Two hooks that hold a reticle pod's door swing by 14° on one common axis along the edge of the shell's flange, and this part is that axis. Measured along it from the middle, two lugs of the flange with 5.1 mm bores stand from 53.3 to 58.3 mm on either side, and just outside each lug sits a hook, 8 mm wide with a 5.1 mm bore, centred at 62.5 mm, which must stay on with no more than 0.4 mm end play. Each hook pulls down with 8.6 N when a full pod is carried. The flange's upper face lies 3 mm below the axis. Each hook hangs through a slot in the flange, 8.4 mm wide and also centred at 62.5 mm, and is put in from below; all else is put in from the side, by hand; there is no lubricant, the pod is wiped with deionised water, and 200 pieces a year are needed.

Lugs and hooks share one bore size, so a plain 5 mm rod slides through all four from the side. It is made from ground stainless 303 bar, which is faced, chamfered, tapped and blackened, and stands the wet wiping.

The rod is 133.4 mm long and ends 8.4 mm outside each lug's face. A button-head screw in an M3 thread at each end closes that space, and has a polyamide patch so that the swinging hooks don't work it loose. The two heads keep the rod in its lugs, though it may turn, and slide 0.4 mm either way. Slid to one side, it leaves the hook there 8.8 - 8 = 0.8 mm between lug and head, so it is the flange's slot that holds each hook to 8.4 - 8 = 0.4 mm of play. A head 5.7 mm in diameter overlaps the hook's bore by 0.3 mm all round, and still clears the flange by 3 - 2.85 = 0.15 mm.

The hooks overhang their lugs, so I check the rod at the lug's face, where the 10 mm deep thread has hollowed it. There 8.6 N × 4.2 mm = 36 N·mm act on a modulus of 10.7 mm³, which gives 3.4 MPa.

The part in build123d (millimetres):

```python
"""Key rod, drawn along z about its middle; the keys are the two hooks. The head of a screw in each end keeps them on, and the rod in its lugs."""

from build123d import *

LATCH_X = 62.5
ROD_D = 5
KEY_W = 8
KEY_PLAY = 0.2
EYE_SLOT_W = KEY_W + 2 * KEY_PLAY
ROD_L = 2 * LATCH_X + EYE_SLOT_W
EDGE = 0.5
TAPPED = {2.5: 9, 3: 10, 4: 14, 5: 15}  # depth of a blind hole by its thread


def over(points, z):
    """Places on a face that looks up."""
    return [Location((x, y, z)) for x, y in points]


def under(points, z):
    """Places on a face that looks down."""
    return [Location((x, y, z), (180, 0, 0)) for x, y in points]


ROD_ENDS = under([(0, 0)], -ROD_L / 2) + over([(0, 0)], ROD_L / 2)

with BuildPart() as rod:
    Cylinder(ROD_D / 2, ROD_L)
    chamfer(rod.edges().filter_by(GeomType.CIRCLE), EDGE / 2)
    with Locations(*ROD_ENDS):
        Hole(3 / 2, TAPPED[3])  # M3

result = rod.part
```
